Under a six-rotor drone's moulded hub, something must take the pull of the arms' bending. The arms point at 30, 90, 150, 210, 270 and 330 degrees from the hub's centre. Each has four M4 screws, 9 mm to either side of its axis, at 90 and 118 mm out; on the arms at 90 and 270 degrees, at 68 and 96 mm. At full thrust each arm pulls outward here with 1.7 kN, all six at once. The belly must stay free for leg flanges, 50 mm wide, centred at (±54, ±89) mm, for 16 mm grommets at (-29, ±48), and for a 24 mm hose block at (66, 0). Mass counts, the place is wet, and 1,000 a year are built.

Six equal pulls balance each other, so the shortest path is a flat star: a spoke under each arm and a ring in the middle. The gaps between spokes fall just where the leg flanges, grommets and hose block need the belly. A full disc would foul them and weigh more.

I cut it by laser from 2 mm 6061-T6, with no tool to pay for at 1,000 a year, then tumble and anodise it. Spokes are 34 mm wide. Across two 4.2 mm holes, 25.6 x 2 = 51 mm² carries 1.7 kN at 33 MPa.

The ring runs from 24 to 46 mm radius. With six pulls 60 degrees apart, its tension equals one arm's pull: 1,700/44 = 39 MPa, with some bending on top, against a yield of 276. Each spoke ends 8 mm beyond its outer screws, so the side spokes are shorter.

The model, in build123d:

```python
"""Keel plate."""

from build123d import *

ARM_ANGLES = (30, 90, 150, 210, 270, 330)
SIDE_ARMS = (90, 270)
ROOT_R = {a: 58 if a in SIDE_ARMS else 80 for a in ARM_ANGLES}  # the hub is longer than it is wide
KEEL_T, KEEL_RING, KEEL_SPOKE = 2, (24, 46), 34
ROOT_BOLTS = [(x, y) for x in (10, 38) for y in (-9, 9)]
CUT = Mode.SUBTRACT


def outline(points, corner=0):
    face = Face(Wire.make_polygon([(x, y, 0) for x, y in points]))
    face = face if face.normal_at().Z > 0 else Face(Wire.make_polygon([(x, y, 0) for x, y in reversed(points)]))
    return face.fillet_2d(corner, face.vertices()) if corner else face


def rounded(length, width, corner=0, at=(0, 0)):
    return outline([(at[0] + i * length / 2, at[1] + j * width / 2) for i, j in ((-1, -1), (1, -1), (1, 1), (-1, 1))], corner)


def arm_bolts():
    return [tuple((Rot(0, 0, a) * Pos(ROOT_R[a] + x, y)).position)[:2] for a in ARM_ANGLES for x, y in ROOT_BOLTS]


def keel_outline():
    """The star under the belly. It takes the pull of the arms' bending; a second plate, on top of the arms, takes the push"""
    with BuildSketch() as keel:
        Circle(KEEL_RING[1])
        for a in ARM_ANGLES:
            reach = ROOT_R[a] + ROOT_BOLTS[-1][0] + 8
            add(Rot(0, 0, a) * rounded(reach, KEEL_SPOKE, 6, (reach / 2, 0)))
        Circle(KEEL_RING[0], mode=CUT)
        with Locations(*arm_bolts()):
            Circle(2.1, mode=CUT)
    return keel.sketch


with BuildPart() as keel:
    extrude(keel_outline(), KEEL_T)

result = keel.part
```
